A height gauge's slider is a channel laid round its column from behind. Two of these parts, near its top and bottom, close the open front and keep it on the column.

- Span the channel onto seats 0.02 mm in front of the column's face. Measured from the column's middle, the seats have M2 threads 19.8 mm to the left and 22.5 mm to the right. They are 6.15 mm tall, each open at its end of the channel.
- Slide on the face of a hardened stainless column, 35 mm wide, with a little light oil.
- Do not touch the scale in the middle of that face. Its groove is 13.2 mm wide, and the film on it lies 0.05 mm deep.
- Bear 85 N from the pinion, the upper part's share of 400 N × tan 20° = 146 N, plus a 60 N push on the crank, 59 mm to the right.
- Be cheap to replace when worn.
- 8,000 a year.

Phosphor bronze slides on hardened stainless without seizing, and the wear falls on this small plate instead of the column. It is lasered from 1.5 mm sheet, and the sheet's rolled face serves as the sliding face.

The plate is 48.3 × 6 mm, with 2.2 mm holes for the two M2 screws. A relief 16.7 mm wide and 0.3 mm deep, milled across the back and centred between the holes, keeps it off the scale's film. Contact is left to the column's plain steel on either side.

The column's middle is 1.35 mm to the left of the plate's own, and the holes also let the plate go on turned end for end. With a relief 14 mm wide at the column's middle, 2.3 mm of the scale's groove would then have no relief over it, and the plate would rub the film once it had worn by 0.05 mm. The relief of 16.7 mm reaches from 7 mm left of the column's middle to 9.7 mm right of it, whichever way round the plate is fitted, and the groove reaches only 6.6 mm to each side.

Under load the plate bows and bears near the column's edges, close to its screws. Half of 85 N at 5.5 mm from the right screw gives 234 N·mm. Even if all of that reached the relieved section, 6 × 1.2 mm, the stress would be 234/1.44 = 160 MPa. The crank's push comes on top. With the crank at its highest, it adds 55 N to the upper plate, and from so far out it shifts nearly all of the 140 N to the column's right edge. If the plate simply rests on its two screws, the left one then holds 140 × 5.5/42.3 = 18.2 N. At the right end of the relief, 29.5 mm from that screw, this gives 537 N·mm and 537/1.44 = 373 MPa. Soft bronze would bend, so the sheet must be ordered hard: CuSn6 in temper R500, which yields at 450 MPa or more. The margin is small, so the strength is to be tested.

There is no adjustment: the seats set the play, and a worn plate is exchanged.

The model, in FreeCAD:

```python
"""Keeper."""

import FreeCAD as App
import Part
from FreeCAD import Vector

KEEPER_X = (-19.8, 22.5)
KEEPER_W = 6
KEEPER_T = 1.5
KEEPER_HOLE = 2.2
KEEPER_RELIEF = (16.7, 0.3)


def mid(span):
    return sum(span) / 2


def size(span):
    return span[1] - span[0]


def about(centre, width):
    return centre - width / 2, centre + width / 2


def grown(span, by):
    return span[0] - by, span[1] + by


def block(x, y, z, r=0):
    """Feature: a rectangle over the spans x and y, extruded from z[0] to z[1]."""
    box = Part.makeBox(size(x), size(y), size(z), Vector(x[0], y[0], z[0]))
    if r:
        uprights = [e for e in box.Edges if e.BoundBox.ZLength > size(z) / 2]
        box = box.makeFillet(r, uprights)
    return box


def rounds(places, d, span):
    """Feature: bosses or holes, extruded over a span along z."""
    return Part.makeCompound(
        [Part.makeCylinder(d / 2, size(span), Vector(x, y, span[0])) for x, y in places]
    )


keeper = block(grown(KEEPER_X, KEEPER_W / 2), about(0, KEEPER_W), (0, KEEPER_T), 1)
keeper = keeper.cut(rounds([(x, 0) for x in KEEPER_X], KEEPER_HOLE, (0, KEEPER_T)))
keeper = keeper.cut(block(about(mid(KEEPER_X), KEEPER_RELIEF[0]), about(0, KEEPER_W), (0, KEEPER_RELIEF[1])))  # clears the scale, either way round

result = keeper
Part.show(result)
```
